On the back of a transparent display figure, a single M2 pan head screw holds a 2 mm clear plastic cover, and this part goes between screw head and cover as a neat, visible button. The screw is 8 mm long under a head 4 mm across and 1.6 mm high; it must still reach 4 mm into a threaded block behind the cover. From the screw's axis, the cover's top edge is 7 mm away. Hands touch the spot during service, so nothing should catch. Need: five a year, indoors.

The screw's length settles the seat. Of 8 mm, 4 go into the thread and 2 through the cover, which leaves 2 mm under the head. The head sits in a 4.3 mm counterbore on that floor, and a dome 3.5 mm high hides all but its top 0.1 mm.

A diameter of 14 mm reaches the cover's top edge without overhanging it, and spreads the screw's force over far more plastic than a 4 mm head would. The crown is an arc of 12 mm radius that runs down to a 0.5 mm rim, so there is no tall edge to catch a finger.

White acetal is softer than the screw, doesn't mark the clear cover, and machines cleanly. The part is round throughout, so it is turned from rod and parted off.

The model, in build123d:

```python
"""Cover dome."""

from build123d import *

DOME_D = 14
DOME_H = 3.5
DOME_R = 12
DOME_RIM = 0.5
DOME_SEAT = 2
CLEAR = 2.4
HEAD_BORE = 4.3

with BuildPart() as dome:
    with BuildSketch(Plane.XZ):
        with BuildLine():
            Polyline((HEAD_BORE / 2, DOME_H), (HEAD_BORE / 2, DOME_SEAT), (CLEAR / 2, DOME_SEAT), (CLEAR / 2, 0), (DOME_D / 2, 0), (DOME_D / 2, DOME_RIM))
            RadiusArc((DOME_D / 2, DOME_RIM), (HEAD_BORE / 2, DOME_H), -DOME_R)
        make_face()
    revolve(axis=Axis.Z)

result = dome.part
```
